We need a piece that holds down the mower's battery from above. The pack is pushed up from below by its cover, so this piece is what it is pressed against. It is fitted before the pack and must find its own place.

Datum: midway between two pillar tops, z=0. The pillars are 9 mm across, at x=±68, each cored for a 4.2 mm thread-forming screw. The pack is 104 long in x and 40 deep, centred, with its top at z=18. A foam pad 84 x 24 x 3 mm goes between, squeezed to 2 mm; at that squeeze it pushes with 81 N. A knock adds 60 N from the 0.6 kg pack.

Cables cross above z=29, or above z=23 beyond the pack's ends, and the battery's lead runs down just behind the pack, so stay within its depth. The space is dry. 60,000 a year.

This is a bridge over the pack with a foot on each pillar. PA6-GF30 is stiff for a moulding, and the arch draws straight up and down.

The underside lies at z=20, which leaves the pad its 2 mm. The strip is 32 mm wide and 3 mm thick, with three ribs standing 5 mm above it; their tops at z=28 pass under the cables. A ring under each foot, 9.6 mm in bore with a lead-in, centres the clamp on its pillars without the pack.

As a simple beam between the feet (I about 470 mm⁴, E 5,500 MPa) it would bow about 1.4 mm under 81 N. That is more than the pad's squeeze, so the force settles near 34 N, still over five times the pack's weight. With the knock, 94 N gives about 26 MPa at the ribs' tips. Deeper ribs would hold harder, but the cables are in the way.

The model, in CadQuery:

```python
"""Battery clamp. Here the pillar tops lie at z = 120, not 0; x = y = 0 is midway between them."""

import math
import cadquery as cq

DRAFT, RIB_DRAFT, RIB = 1, 0.6, 1.8
CHASSIS_SCREW = 4.2  # thread-forming screws for plastics
CLEAR = {CHASSIS_SCREW: 4.7}
BATTERY, BATTERY_AT, CLAMP_X, CLAMP_Z, PAD_T, PAD_SQUEEZE = (104, 40, 70), (0, 46, 68), 68, 120, 3, 1
CLAMP_RING = (9.6, 13.4, 2)  # bore, outside and height of the rings that centre the clamp's feet on their pillars


def tan(degrees):
    return math.tan(math.radians(degrees))


def both(half):
    """An outline with its mirror image about x = 0."""
    return [*half, *((-x, z) for x, z in reversed(half))]


def corners(*heights):
    """Picks the hat's bends at these heights, but not the ends of its feet."""
    return lambda e: round(e.Center().z, 3) in heights and abs(e.Center().x) < CLAMP_X


top, side = BATTERY_AT[2] + BATTERY[2] + PAD_T - PAD_SQUEEZE, BATTERY[0] / 2 + 1
hat = both([
    (side, top),
    (side + 1.5, CLAMP_Z),
    (CLAMP_X + 8, CLAMP_Z),
    (CLAMP_X + 8, CLAMP_Z + 3),
    (side + 4.3, CLAMP_Z + 3),
    (side + 2.8, top + 3),
])
clamp = cq.Workplane("XZ").polyline(hat).close().extrude(20, both=True)
clamp = clamp.edges("|Y").filter(corners(CLAMP_Z, top + 3)).fillet(5)
clamp = clamp.edges("|Y").filter(corners(CLAMP_Z + 3, top)).fillet(2)

# ribs, RIB thick at their tips
spread = 2 * 7 * tan(RIB_DRAFT)
ribs = (
    cq.Workplane("XY", origin=(0, 0, top + 1))
    .pushPoints([(0, -11), (0, 0), (0, 11)])
    .rect(2 * (side - 3) + spread, RIB + spread)
    .extrude(7, taper=RIB_DRAFT)
)
clamp = clamp.union(ribs)

# drafted outer edge
plan = cq.Sketch().rect(2 * (CLAMP_X + 7), 32).vertices().fillet(5)
room = (
    cq.Workplane("XY", origin=(0, 0, CLAMP_Z - 1))
    .placeSketch(plan)
    .extrude(top + 9 - (CLAMP_Z - 1), taper=DRAFT)
)
clamp = clamp.intersect(room)

# screw holes
feet = [(-CLAMP_X, 0), (CLAMP_X, 0)]
holes = (
    cq.Workplane("XY", origin=(0, 0, CLAMP_Z))
    .pushPoints(feet)
    .circle(CLEAR[CHASSIS_SCREW] / 2)
    .extrude(3)
)
clamp = clamp.cut(holes)

# centring rings, with a lead-in at the mouth of the bore
bore_r, ring_r, ring_h = CLAMP_RING[0] / 2, CLAMP_RING[1] / 2, CLAMP_RING[2]
ring = (
    cq.Workplane("XZ")
    .polyline([
        (bore_r, CLAMP_Z),
        (ring_r, CLAMP_Z),
        (ring_r - ring_h * tan(DRAFT), CLAMP_Z - ring_h),
        (bore_r + 0.5, CLAMP_Z - ring_h),
        (bore_r, CLAMP_Z - ring_h + 0.5),
    ])
    .close()
    .revolve(360, (0, 0, 0), (0, 1, 0))
)
for x, y in feet:
    clamp = clamp.union(ring.translate((x, y, 0)))

result = clamp
```
